Between a robot's frame and its outer skirt, just ahead of each rear tyre, we need a wall that stops spray and also supports the skirt's lower edge.

Left side, mm from the floor under the axle (x outward, y rearward, z up):

- Frame wall: outer face x 172, with 5.5 holes at (y -280, z 214) and (-280, 409); screws come from inside the frame.
- Skirt: inner face x 379, flat from y -317 rearward. Its lower edge rises from z 187 there to z 212 at y -214. One M5 screw at (-280, 214), driven from outside with no access behind.
- Frame and skirt are welded separately. Allow the skirt screw 5 fore and aft and 1.5 up and down.
- The tyre reaches forward to y -205; keep 25 clear. A mudguard begins at z 422.
- The right side is a mirror image.
- It bears a share of a 6 kg skirt. Wet and dirty; 120 a year.

A channel does both jobs: its web is the splash wall, and its two flanges bolt to frame and skirt. It is laser-cut from 3 mm S235 and bent twice, open toward the front, then painted against rust. The web stands at y -242, 37 mm from the tyre, and the wall is 213 mm tall.

The inner flange gets two 6.4 mm holes for self-clinching M5 nuts, because the screws arrive from inside the frame. The outer flange gets slots of 17 × 9 mm for clip nuts that slide. An M5 screw can then move 6 mm fore and aft and 2 mm up and down. The channel is 206.2 mm wide, which leaves 0.8 mm at the skirt for the clip nut's leaf.

Holes and slots repeat symmetrically about mid-height. Turned upside down, the same piece fits the right side, so there is one blank and one bending set-up. The spare slot is the price of that.

The model, in build123d:

```python
"""Outrigger. Ahead of the tyre: splash wall, and the skirt's lower fixing. Upside down it serves on the right.

x = 0 lies midway between frame and skirt flanges, 275.1 mm out from the robot's middle; y and z count from the floor under the axle.
"""

from build123d import *

UP = (0, 0, 1)
LEFT = (1, 0, 0)
CLINCH_HOLE = 6.4  # self-clinching nut M5
CLIP_NUT_T = 0.8
BRACKET_T, BRACKET_R = 3, 4
APEX_X = 379
SKIRT_SLOT = (17, 9)
FRAME_X, FRAME_T = 160, 12
FRAME_OUT = FRAME_X + FRAME_T
OUTRIGGER_Y, OUTRIGGER_Z, OUTRIGGER_SCREW_Y, OUTRIGGER_EDGE = (-300, -242), (205, 418), -280, 9
OUTRIGGER_SCREWS = (OUTRIGGER_Z[0] + OUTRIGGER_EDGE, OUTRIGGER_Z[1] - OUTRIGGER_EDGE)
WING_W = APEX_X - CLIP_NUT_T - FRAME_OUT


def at(point, way=UP, x_dir=None):
    """A place with its z along way."""
    return Location(Plane(point, x_dir=x_dir, z_dir=way))


def holes(places, d, depth=None):
    with Locations(*places):
        Hole(d / 2, depth)


def bent_strip(plane, points, t, r):
    """The section of a bent sheet from the corners of its middle line, with inside radius r."""
    with BuildSketch(plane) as section:
        with BuildLine():
            FilletPolyline(*points, radius=r + t / 2)
        trace(line_width=t)
    return section.sketch


def channel(plane, back, tips):
    """A U that spans from the frame to the skirt, with its web's outer face at back."""
    half, web = (WING_W - BRACKET_T) / 2, back - BRACKET_T / 2
    return bent_strip(plane, [(-half, tips), (-half, web), (half, web), (half, tips)], BRACKET_T, BRACKET_R)


def wing_fixings(inner, outer):
    """Holes for clinch nuts toward the frame, and slots for clip nuts toward the skirt; both are (y, z)."""
    holes([at((-WING_W / 2, y, z), LEFT) for y, z in inner], CLINCH_HOLE, 2 * BRACKET_T)
    with BuildSketch(Plane.YZ.offset(WING_W / 2), mode=Mode.PRIVATE) as slots:
        with Locations(*outer):
            RectangleRounded(*SKIRT_SLOT, 2.5)
    extrude(slots.sketch, amount=-BRACKET_T, mode=Mode.SUBTRACT)


screws = [(OUTRIGGER_SCREW_Y, z) for z in OUTRIGGER_SCREWS]
with BuildPart() as outrigger:
    extrude(channel(Plane.XY.offset(OUTRIGGER_Z[0]), OUTRIGGER_Y[1], OUTRIGGER_Y[0]), amount=OUTRIGGER_Z[1] - OUTRIGGER_Z[0], dir=UP)
    wing_fixings(screws, screws)

result = outrigger.part
```
